One bolt at each end of a bicycle's spindle pulls an aluminium crank onto a tapered square and keeps it there. That makes 400,000 a year.

Take the seat in the crank as zero. The spindle's end lies 3.7 mm below it when the crank is pushed on by hand, and 2.25 mm below once tight. The spindle has an M8 x 1 thread, 16 mm deep. The seat is the floor of a round recess, 21 mm wide and 10.5 mm deep, and the square hole through it is 12.4 mm across. The crank's alloy yields at 240 MPa.

The bolt is tightened to 40 N m with an 8 mm hexagon key. It must not stand out of the recess, and nothing may lie loose under the head. Rain and road salt reach it.

At 40 N m an M8 bolt pulls with about 40 / (0.2 × 0.008) = 25 kN. Over the thread's 39 mm² that is 640 MPa, so the bolt is 23MnB4 steel, cold headed, thread rolled, hardened to 35 HRC and zinc plated.

The shank is 15 mm long. It reaches 11.3 mm into the spindle before tightening and 12.75 mm after, and never reaches the end of the 16 mm thread.

With no washer, the head needs its own flange. At 18 mm it fits the 21 mm recess and bears on about 103 mm² round the square hole. That is roughly 240 MPa, just at the alloy's yield, so it may bed in slightly and a smaller flange would sink further.

The head is 10 mm high and stays 0.5 mm below the recess's rim. Its socket is 8.1 mm across and 5.5 mm deep, with a chamfered mouth to guide the key.

The part in CadQuery (millimetres):

```python
"""Crank bolt."""

import math

import cadquery as cq

BOLT_D = 8
BOLT_L = 15
HEAD_D, HEAD_H, COLLAR_D, COLLAR_T = 12.5, 10, 18, 3
KEY, KEY_DEPTH, KEY_CONE, KEY_MOUTH = 8.1, 5.5, 1, 9.6


def bolt_head():
    """Half the head's outline, from under the collar to the crown."""
    return [(COLLAR_D / 2, 0), (COLLAR_D / 2, COLLAR_T - 0.7), (COLLAR_D / 2 - 0.6, COLLAR_T - 0.1), (HEAD_D / 2 + 0.5, COLLAR_T + 0.3),
            (HEAD_D / 2, COLLAR_T + 0.8), (HEAD_D / 2, HEAD_H - 0.4), (HEAD_D / 2 - 0.4, HEAD_H), (0, HEAD_H)]


bolt = (
    cq.Workplane("XZ")
    .polyline([(0, -BOLT_L), (BOLT_D / 2 - 0.7, -BOLT_L), (BOLT_D / 2, 0.7 - BOLT_L), (BOLT_D / 2, -0.5), (BOLT_D / 2 + 0.5, 0), *bolt_head()])
    .close()
    .revolve(360, (0, 0, 0), (0, 1, 0))
)
bolt = (
    bolt.faces(">Z").workplane(origin=(0, 0, HEAD_H))
    .polygon(6, KEY / math.cos(math.pi / 6))
    .cutBlind(-KEY_DEPTH)
)
bolt = bolt.cut(
    cq.Workplane(obj=cq.Solid.makeCone(
        KEY / 2 - 0.2, 0, KEY_CONE,
        pnt=cq.Vector(0, 0, HEAD_H - KEY_DEPTH), dir=cq.Vector(0, 0, -1),
    ))
)
bolt = (
    bolt.faces(">Z").workplane(origin=(0, 0, HEAD_H))
    .cskHole(KEY - 0.4, KEY_MOUTH, 120, depth=KEY_CONE)
)

result = bolt
```
